- One of two horizontal members that fix a TV mount to the wall and hold the outer ends of its arm pivots.
- Datum: mid-length, the wall surface, and the face on which the spine ends.
- Wall: 8 mm screws, in studs 406 mm apart or anywhere in masonry.
- Spine: a plate 90 mm wide, from 3.15 to 9.5 mm off the wall, ends on the datum face.
- Pivot bolt: upright, 20 mm off the wall at mid-length. Its hexagon head, 16 mm across flats, must slide up and down but not turn.
- Plastic cover, 2 mm thick, 434 mm long, 46 mm deep in the middle and 25 at its ends. It has locating blades 20 mm up, 154 mm each side of the middle, and 14 mm snap arms 55 mm each side, catching on an edge 21 mm off the wall.
- Load: the upper row of screws pulls with 1.1 kN.
- 60,000 a year.

One face must lie on the wall and another must stand out to hold the bolt, so a folded angle does the job in one piece. It is 3.04 mm S355 from a progressive die, with an inside bend radius of one thickness, and is welded to the spine before coating.

The leg is 424 mm long and 29 mm high. Three slots on each side, 8.5 mm wide, suit masonry, and the outermost end exactly at 406 mm. Their lower edges stay 9.7 mm above the bend, so folding doesn't distort them. Three round holes lie between the slots, and the outer two also take the cover's blades.

The shelf has a bowed front, 43.2 mm deep in the middle and 22.8 at the ends, to follow the inside of the cover. Its hexagonal hole, 16.4 mm across flats, keys the bolt head and lets it slide. Two pockets, 18 x 7 mm, give the snap arms their edge.

CAD program (CadQuery, mm):

```python
"""Wall rail."""

import math

import cadquery as cq

PLATE, PLATE_R = 3.04, 3.04
PIVOT_D = 8
PIVOT_HOLE = 8.4
PIVOT_BOLT = (PIVOT_D, 83.5, 16, 5)
PIVOT_X = 20
WALL_RAIL_L, WALL_LEG = 424, 29
STUDS, WALL_SLOT_W, WALL_SLOT_Z = 406, 8.5, 20  # 8 mm screws in studs at 16 inches
WALL_SLOTS = [(25, 75), (95, 135), (173, STUDS / 2)]
COVER_WALL = 2
COVER_DEPTH = 46
COVER_END_DEPTH = 25
BLADE_Y = 154
CATCH_Y = 55
CATCH_X = 21
CATCH_W = 14
SIDES = (1, -1)

end = WALL_RAIL_L / 2

# Folded angle: the web against the wall and the shelf at its foot
rail = (
    cq.Workplane("XZ")
    .polyline([(0, 0), (COVER_DEPTH, 0), (COVER_DEPTH, PLATE), (PLATE, PLATE), (PLATE, WALL_LEG), (0, WALL_LEG)])
    .close()
    .extrude(end, both=True)
)
rail = rail.edges("|Y").edges(cq.selectors.NearestToPointSelector((PLATE, 0, PLATE))).fillet(PLATE_R)
rail = rail.edges("|Y").edges("<X and <Z").fillet(PLATE_R + PLATE)
rail = rail.edges("|X and >Z").fillet(4)

# Screw holes in the web
for a, b in WALL_SLOTS:
    slots = (
        cq.Workplane("YZ")
        .pushPoints([(side * (a + b) / 2, WALL_SLOT_Z) for side in SIDES])
        .slot2D(b - a + WALL_SLOT_W, WALL_SLOT_W)
        .extrude(COVER_DEPTH)
    )
    rail = rail.cut(slots)
holes = (
    cq.Workplane("YZ")
    .pushPoints([(y, WALL_SLOT_Z) for y in (-BLADE_Y, 0, BLADE_Y)])
    .circle(WALL_SLOT_W / 2)
    .extrude(COVER_DEPTH)
)
rail = rail.cut(holes)

# Bowed front of the shelf
nose = COVER_END_DEPTH - COVER_WALL - 0.2
shelf = (
    cq.Workplane("XY")
    .moveTo(nose, end)
    .lineTo(0, end)
    .lineTo(0, -end)
    .lineTo(nose, -end)
    .threePointArc((COVER_DEPTH - COVER_WALL - 0.8, 0), (nose, end))
    .close()
    .extrude(WALL_LEG)
    .edges("|Z")
    .edges(">X")
    .fillet(5)
)
rail = rail.intersect(shelf)

catches = (
    cq.Workplane("XY")
    .pushPoints([(CATCH_X - 3.5, side * CATCH_Y) for side in SIDES])
    .rect(7, CATCH_W + 4)
    .extrude(WALL_LEG)
    .edges("|Z")
    .fillet(1.6)
)
rail = rail.cut(catches)

# The pivot bolt's head is keyed in this hexagon
key_r = (PIVOT_BOLT[2] + PIVOT_HOLE - PIVOT_D) / 2 / math.cos(math.radians(30))
key = (
    cq.Workplane("XY", origin=(PIVOT_X, 0, 0))
    .polyline([(key_r * math.cos(math.radians(a)), key_r * math.sin(math.radians(a))) for a in range(30, 390, 60)])
    .close()
    .extrude(WALL_LEG)
)
rail = rail.cut(key)

result = rail
```
